Fresh plastic under a printer's nozzle has to be cooled by a small blower beside it, and this duct must turn the air there.

Datum is the centre of the blower's outer face; "in" means towards the nozzle. The blower is 40 square and 10 thick. It draws its air through a 27 mm hole in the middle of the outer face; keep that open. It blows down through an outlet 28 wide, from 1 to 9 mm in. Two M2 screws can hold the duct on the outer face, 17.5 below the centre and 17.5 to each side.

The nozzle's tip is 26 in, 32.5 down and 6 to the rear. The print lies at the tip's level, so stay above it. A hot silicone cover ends 4.8 above the tip, with its near side 17.8 in; don't blow on it. A sheet wall stands 10 in. Its lower edge, 25.1 down, can serve as the upper lip.

The bed below is at up to 100 °C. 3,000 a year, one per printer.

The air leaves the blower downward and must go sideways, low over the print. A ramp under the outlet does this. It falls at 22 degrees towards the nozzle. Air that leaves the sheet wall's edge at that angle passes about 0.5 mm under the silicone cover and still reaches the bead at the tip.

The duct is moulded in PA6-GF30, which stays stiff above a 100 °C bed. Ramp, side walls and fixing plate come out as one piece, which at 3,000 a year repays a simple two-plate mould.

The trough is 28 mm wide inside, like the outlet, with side walls that thin from 1.5 mm at the fixing plate to 1.16 mm at the open end. It reaches 9.8 mm in, just short of the sheet wall. The ramp's lowest point is 30.3 mm down, 2.2 mm above the print. The fixing plate is 1.2 mm thick, closes the outer side and has two ears with 2.4 mm holes for the blower's screws. Its upper edge is 14.5 mm below the centre, 1 mm clear of the blower's air intake. The walls have 1 degree of draft, so that the part leaves the mould along the blower's axis.

The part in FreeCAD (millimetres):

```python
"""Air duct. About the blower's axis, on its outer face: x points to the rear, y up and z out, away from the nozzle. The ramp under the outlet sends the air down past the silicone cover, onto the bead under the nozzle."""

import math
import FreeCAD as App
import Part
from FreeCAD import Vector

SIDES = (-1, 1)
CLEAR = {2: 2.4, 3: 3.4, 4: 4.5, 5: 5.5}
DRAFT = 1
FAN_S = 40
FAN_T = 10
BLOWER_PITCH = 35
BLOWER_MOUTH = 28
DUCT_T = 1.2
DUCT_LOW = -29
DUCT_SLOPE = 22
DUCT_SPOUT = 0.2 - FAN_T


def outline(z, *corners):
    """A closed wire at height z from its square corners, (x, y) or (x, y, radius)."""
    points = [Vector(c[0], c[1], z) for c in corners]
    count = len(points)
    bends = []
    for i, p in enumerate(points):
        radius = corners[i][2] if len(corners[i]) == 3 else 0
        u = (points[i - 1] - p).normalize()
        v = (points[(i + 1) % count] - p).normalize()
        bends.append((p + u * radius, p + (u + v) * (radius * (1 - math.sqrt(0.5))), p + v * radius))
    edges = []
    for i, (start, middle, end) in enumerate(bends):
        if len(corners[i]) == 3:
            edges.append(Part.Arc(start, middle, end).toShape())
        edges.append(Part.LineSegment(end, bends[(i + 1) % count][0]).toShape())
    return Part.Wire(edges)


def holes(d, places):
    """Round holes through the plate, as cylinders to cut."""
    return [Part.makeCylinder(d / 2, DUCT_T + 2, Vector(x, y, -1)) for x, y in places]


def duct_floor(z):
    """The underside of the duct's ramp, at a depth from the blower's outer face."""
    return DUCT_LOW + (z - DUCT_SPOUT) * math.tan(math.radians(DUCT_SLOPE)) - DUCT_T / math.cos(math.radians(DUCT_SLOPE))


wall, mouth, screw = 1.5, -FAN_S / 2 - 0.1, BLOWER_PITCH / 2
x, ramp = BLOWER_MOUTH / 2 + wall, DUCT_LOW - duct_floor(DUCT_SPOUT)


def trough(z):
    lean, low = -z * math.tan(math.radians(DRAFT)), duct_floor(z)
    outer, inner, top = x - lean, x - wall + lean, mouth - lean
    return outline(z, (-outer, top), (-outer, low), (outer, low), (outer, top), (inner, top), (inner, low + ramp, 1), (-inner, low + ramp, 1), (-inner, top))


plate = outline(0, (-x, duct_floor(0)), (x, duct_floor(0)), (x, mouth - 3, 1), (screw + 3, mouth - 3, 2), (screw + 3, 3 - screw, 2), (-screw - 3, 3 - screw, 2), (-screw - 3, mouth - 3, 2), (-x, mouth - 3, 1))
duct = Part.Face(plate).extrude(Vector(0, 0, DUCT_T))
duct = duct.cut(holes(CLEAR[2], [(s * screw, -screw) for s in SIDES]))
duct = duct.fuse(Part.makeLoft([trough(0), trough(DUCT_SPOUT)], True)).removeSplitter()

result = duct
Part.show(result)
```
